Two landing legs bolt to opposite walls of a drone's plastic hub, and this part inside must take their load off those walls. Datum: centreline between the legs, z = 0 on the metal plate below, which has 3.4 mm holes at x = ±54.5, y = -12, 0 and 12 mm; the hub's 2 mm walls have inner faces at x = ±63 that lean in 1 degree, with 3.4 mm holes at y = ±21.5, z = 7 and 21, and outside them the leg flanges reach from z = 0.5 to 29.5. A heavy landing lifts one leg with 219 N, 128 mm outside the wall; the hub's 2 mm roof starts at z = 28, leads cross above z = 3.5 within x = ±45, 9 mm posts stand at x = ±46, y = ±35, and 20,000 are needed a year.

One leg gives 219 N x 0.128 m = 28 N m. It tips the flange about its upper edge, so the two lower screws pull hardest, about 545 N each. That is too much to leave to thin plastic, so I put the threads in metal and join both sides across the hub.

The part is an A380 casting: two end plates, 60 x 26 mm, 4.7 mm thick near the foot and 4.0 mm at the top, linked by a low frame. Their outer faces lean 1 degree to lie flat on the walls, which is also the draft; the inner faces are drafted the other way. That leaves an M3 screw 1.5 diameters of thread in the lower holes, which pull hardest, and 1.4 in the upper.

The frame is only 2.6 mm high, so the leads pass over it. Its two bars, 5.5 mm wide, act with the hub's roof 27.7 mm above: 28 N m / 0.0277 m = 1,010 N, or 35 MPa, before the plate below helps. Six bosses 5.5 mm high take M3 screws from that plate. The threads are drilled and tapped after casting.

The part in CadQuery (millimetres):

```python
"""Leg bridge. Takes the screws of both leg sockets and ties them across the hub, so that a landing doesn't bend its walls; it also joins those walls to the metal plate below.
The brief's datum lies at x = 0, y = -1, z = 256 here."""

import math
import cadquery as cq

SIDES = (1, -1)
WALL = 2  # of the mouldings
DRAFT = math.tan(math.radians(1))
HUB_SEAM = 256
HUB_HALF = 65
LEG_Y = -1
LEG_SCREWS = [(y, z) for y in (-21.5, 21.5) for z in (7, 21)]
BRIDGE_SCREWS = [(s * 54.5, LEG_Y + y) for s in SIDES for y in (-12, 0, 12)]
BRIDGE_BOSS_H = 5.5
SCREW_D = 3


def drafted(length, width, r, height, inset):
    """A block with rounded corners, drawn from z = 0 to height, where its outline is set in by inset."""
    start = cq.Sketch().rect(length, width).vertices().fillet(r)
    end = cq.Sketch().rect(length - 2 * inset, width - 2 * inset).vertices().fillet(r - inset)
    return cq.Workplane("XY").placeSketch(start, end.moved(cq.Location((0, 0, height)))).loft(ruled=True)


BRIDGE_W, BRIDGE_H, BRIDGE_T, TIE_W, TIE_H = 60, 26, 4.8, 5.5, 2.6

span, foot = 2 * (HUB_HALF - WALL), HUB_SEAM
bridge = drafted(span, BRIDGE_W, 1.5, BRIDGE_H, BRIDGE_H * DRAFT).translate((0, LEG_Y, foot))

# the space between the end walls, above the ties
half = span / 2 - BRIDGE_T
trough = (
    cq.Workplane("XZ", origin=(0, LEG_Y, foot))
    .polyline([
        (half - 2, TIE_H),
        (half, TIE_H + 2),
        (half + 0.4, BRIDGE_H + 1),
        (-half - 0.4, BRIDGE_H + 1),
        (-half, TIE_H + 2),
        (-half + 2, TIE_H),
    ])
    .close()
    .extrude(BRIDGE_W, both=True)
)
bridge = bridge.cut(trough)

# the opening between the ties
opening = drafted(span - 2 * BRIDGE_T - 5, BRIDGE_W - 2 * TIE_W, 6, -(TIE_H + 2), 0.15)
bridge = bridge.cut(opening.translate((0, LEG_Y, foot + TIE_H + 1)))

# screw bosses, run into the end walls
boss = drafted(11, 7, 3.3, BRIDGE_BOSS_H, 0.15)
for x, y in BRIDGE_SCREWS:
    bridge = bridge.union(boss.translate((x + math.copysign(2, x), y, foot)))

# leg screws, square to the hub's drafted walls
leg_holes = (
    cq.Workplane("YZ")
    .pushPoints(LEG_SCREWS)
    .circle(SCREW_D / 2)
    .extrude(-(WALL + BRIDGE_T + 1))
    .rotate((0, 0, 0), (0, 1, 0), -1)
    .translate((HUB_HALF, LEG_Y, HUB_SEAM))
)
bridge = bridge.cut(leg_holes).cut(leg_holes.rotate((0, LEG_Y, 0), (0, LEG_Y, 1), 180))

# plate screws, up through the bosses
plate_holes = (
    cq.Workplane("XY", origin=(0, 0, foot - 0.5))
    .pushPoints(BRIDGE_SCREWS)
    .circle(SCREW_D / 2)
    .extrude(BRIDGE_BOSS_H + 1.5)
)
bridge = bridge.cut(plate_holes)

result = bridge
```
